This part carries the sprocket shaft of a rubber-tracked robot on the hull's side and lines it up with the gearbox inside. From the hull's outer face, outward positive: the wall and a pad behind it fill 0 to -14 with an 84.4 mm hole or wider; the gearbox follows with a recess 84 across and 7 deep, and four M10 threads on a 106 circle. The shaft's two 6207 bearings (35 x 72 x 17) sit at -12 to 5 and 35 to 52, and a sprocket hub with a 48 mm sealing nose turns beyond, its flange starting at 66. The belt pulls with 2.7 kN at 88 mm. Mud and water must stay out; within a radius of 75 mm the space is free. 60 a year.

The pull acts outside both bearings, so the outer one takes 2.7 × 91.5 / 47 = 5.3 kN. Both seats, the seal's seat and the centring spigot must share one axis, so all are turned in one chucking from S355 hollow bar.

- The spigot, 83.96 across, reaches to -20, 6 mm into the gearbox's recess.
- The 72 mm bore is open from inside. The outer bearing stops at a shoulder at 52, and a circlip behind the inner one closes the row.
- A 62 mm seat at the mouth takes a 48 x 62 x 8 lip seal. The housing ends at 62, 4 short of the turning flange.
- The flange is 126 by 12, with four 11 mm holes. The barrel's 88 mm leaves 8 mm of wall and 1 mm beside the M10 heads.

Sealant under the flange and under the four M10 heads closes the hull, as the screw holes run through its wall.

The model, in CadQuery:

```python
"""Bearing housing. Its spigot passes the hull's side and centres the gearbox; the flange is bedded in sealant"""

import math
import cadquery as cq

CLEAR = {3: 3.4, 4: 4.5, 5: 5.5, 6: 6.6, 8: 9, 10: 11, 12: 13.5, 16: 18}  # ISO 273, medium


def ring(d, count, start=0):
    """Places evenly spaced on a circle."""
    return [(d / 2 * math.cos(a := math.radians(start + k * 360 / count)), d / 2 * math.sin(a)) for k in range(count)]


DRIVE_BEARING, DRIVE_BEARING_AT = (35, 72, 17), (-12, 35)  # 6207
HOUSING_SPIGOT, HOUSING_FLANGE, HOUSING_BARREL, HOUSING_ENDS = 84, (126, 12), 88, (-20, 62)
HOUSING_BOLTS, DRIVE_SEAL = ring(106, 4, 45), (48, 62, 8)


def turned(profile):
    """A profile of corners (diameter, z) revolved about Z."""
    return cq.Workplane("XZ").polyline([(d / 2, z) for d, z in profile]).close().revolve(360, (0, 0, 0), (0, 1, 0))


(a, b), seat, (flange, thick), spigot = HOUSING_ENDS, DRIVE_BEARING[1], HOUSING_FLANGE, HOUSING_SPIGOT - 0.04
clip, shoulder = DRIVE_BEARING_AT[0] - 0.2, DRIVE_BEARING_AT[1] + DRIVE_BEARING[2]
housing = turned([(seat + 2, a), (spigot - 2, a), (spigot, a + 1), (spigot, 0), (flange, 0), (flange, thick), (HOUSING_BARREL, thick), (HOUSING_BARREL, b - 2), (HOUSING_BARREL - 4, b),
                  (DRIVE_SEAL[1] + 1, b), (DRIVE_SEAL[1], b - 1), (DRIVE_SEAL[1], shoulder), (seat, shoulder), (seat, clip), (75, clip), (75, clip - 2.65), (seat, clip - 2.65), (seat, a + 1)])
housing = housing.cut(cq.Workplane("XY").pushPoints(HOUSING_BOLTS).circle(CLEAR[10] / 2).extrude(thick))

result = housing
```
